This part marks a frozen vial by colour and a handwritten number, sitting flush in the top of its polypropylene screw cap at any angle.

Datum: the mouth of the cap's recess, on its axis.
- Bore 10.0 ±0.1 mm, floor at least 5.5 mm down.
- Three equally spaced ribs, 1.2 mm wide, ramped at 15° to crests on a 9.33 ±0.1 mm circle, starting 4 mm down.

For every pairing within tolerance, it goes in under 40 N of thumb, resists at least 1 N, and comes out under 25 N with a hooked pick up to 0.9 mm across, cap closed. Keep a central 5 mm circle flat and clear for pen.

It sees -196 to +121 °C, ethanol and bleach, but is handled only at room temperature. Medical grade, 0.2 g at most. We need 3,000,000 a year in five colours.

The crests start 4 mm down, so a flush part needs a deep skirt; a solid plug would weigh 0.34 g. I use a cup 5.2 mm high, open below, injection moulded in medical polypropylene to shrink with the cap. Colour is moulded in.

With ±0.1 mm on each diameter, 0.25 mm of nominal interference would leave 0.05 mm at the loosest. That pair would resist 1.6 N when new, but 121 °C relaxes polypropylene to about a fifth of its grip, which leaves 0.3 N of the 1 N hold. So I keep the skirt to the tight half of that tolerance: 9.63 ±0.05 mm at the crests and, with 0.5° of draft, 9.70 ±0.05 mm at the top edge. Its 0.7 mm root wall lets the open end flex, and a 0.3 × 0.6 mm chamfer leads it on to the ribs.

The skirt can't secure the hold alone: in a cap with crests at their 9.43 mm limit, the smallest skirt has 0.15 mm of interference and resists about 0.9 N once autoclaved, still short of 1 N. I therefore ask the cap's designer to keep the crests to 9.28 ±0.05 mm, the tight half of their present tolerance. The loosest pair then has 0.25 mm of interference and resists 7.1 N, or 1.4 N after autoclaving. The tightest pair has 0.45 mm, goes in under 34 N and comes out under 21 N.

The top is 0.8 mm thick: 40 N spread over it gives 15 to 25 MPa, below a yield of about 30 MPa. A 1.0 × 1.2 mm window admits the pick. Its inner side lies at 2.8 mm radius, leaving a 5.6 mm circle clear, and its sides open 1° toward the hollow so that a pin on the core can form it.

The part in FreeCAD (millimetres):

```python
"""Insert. A cup, open below, with its window on +x.

The origin is on the axis at the rim; the mouth of the cap's recess, flush with the top, is at z = 5.2.
"""

import math

import FreeCAD as App
import Part
from FreeCAD import Vector

DIAMETER = 9.7  # +/-0.05, at the top edge, where the mould parts
HEIGHT = 5.2
TOP = 0.8  # the writing face has a matte grain, near VDI 3400 no. 33: a finish of the tool, drawn flat
BEVEL_WIDTH, BEVEL_DROP = 0.15, 0.05  # smooth border round the grain
DRAFT = 0.5  # degrees; the skirt narrows toward its rim
WALL = 0.7  # skirt, at its root: the spring of the fit
LEAD_IN_WIDTH, LEAD_IN_HEIGHT = 0.3, 0.6  # chamfer on the rim, wider than the tightest fit's overlap
LEAD_IN_BLEND = 1  # radius between that chamfer and the skirt, which leaves no crease
CORNER = WALL / 2  # inside, between top and skirt
WINDOW_INNER, WINDOW_OUTER, WINDOW_WIDTH = 2.8, 3.8, 1.2  # vent, and hold for a pick: two radii and a width
WINDOW_DRAFT = 1  # degrees, opening toward the hollow
RADIUS = DIAMETER / 2
SHOULDER = HEIGHT - BEVEL_DROP
CEILING = HEIGHT - TOP
SLOPE = math.tan(math.radians(DRAFT))
BORE_RADIUS = RADIUS - WALL  # under the top


def skirt_radius(z):
    return RADIUS - (SHOULDER - z) * SLOPE


def corner_arc(before, corner, after, radius):
    """Start, middle and end of the arc that rounds a corner."""
    a = (before - corner).normalize()
    b = (after - corner).normalize()
    bisector = (a + b).normalize()
    half = a.getAngle(b) / 2
    length = radius / math.tan(half)
    middle = corner + bisector * (radius / math.sin(half) - radius)
    return corner + a * length, middle, corner + b * length


def window_outline(z, growth):
    """Piece of a ring, across +x, with every side moved outward by growth."""
    inner, outer = WINDOW_INNER - growth, WINDOW_OUTER + growth
    y = WINDOW_WIDTH / 2 + growth
    x_inner, x_outer = math.sqrt(inner**2 - y**2), math.sqrt(outer**2 - y**2)
    a, b = Vector(x_inner, -y, z), Vector(x_outer, -y, z)
    c, d = Vector(x_outer, y, z), Vector(x_inner, y, z)
    return Part.Wire([
        Part.LineSegment(a, b).toShape(),
        Part.Arc(b, Vector(outer, 0, z), c).toShape(),
        Part.LineSegment(c, d).toShape(),
        Part.Arc(d, Vector(inner, 0, z), a).toShape(),
    ])


RIM_INNER, RIM_OUTER = BORE_RADIUS + CEILING * SLOPE, skirt_radius(LEAD_IN_HEIGHT) - LEAD_IN_WIDTH

inside_corner = Vector(BORE_RADIUS, 0, CEILING)
lead_in_top = Vector(skirt_radius(LEAD_IN_HEIGHT), 0, LEAD_IN_HEIGHT)
ceiling_centre = Vector(0, 0, CEILING)
rim_inner, rim_outer = Vector(RIM_INNER, 0, 0), Vector(RIM_OUTER, 0, 0)
shoulder = Vector(RADIUS, 0, SHOULDER)

blend = corner_arc(rim_outer, lead_in_top, shoulder, LEAD_IN_BLEND)
corner = corner_arc(ceiling_centre, inside_corner, rim_inner, CORNER)
section = Part.Wire([
    Part.Arc(*corner).toShape(),
    Part.makePolygon([corner[2], rim_inner, rim_outer, blend[0]]),
    Part.Arc(*blend).toShape(),
    Part.makePolygon([blend[2], shoulder, Vector(RADIUS - BEVEL_WIDTH, 0, HEIGHT),
                      Vector(0, 0, HEIGHT), ceiling_centre, corner[0]]),
])
cup = Part.Face(section).revolve(Vector(0, 0, 0), Vector(0, 0, 1), 360)

depth = TOP + CORNER
window = Part.makeLoft([
    window_outline(HEIGHT, 0),
    window_outline(HEIGHT - depth, depth * math.tan(math.radians(WINDOW_DRAFT))),
], True, True)

result = cup.cut(window)
Part.show(result)
```
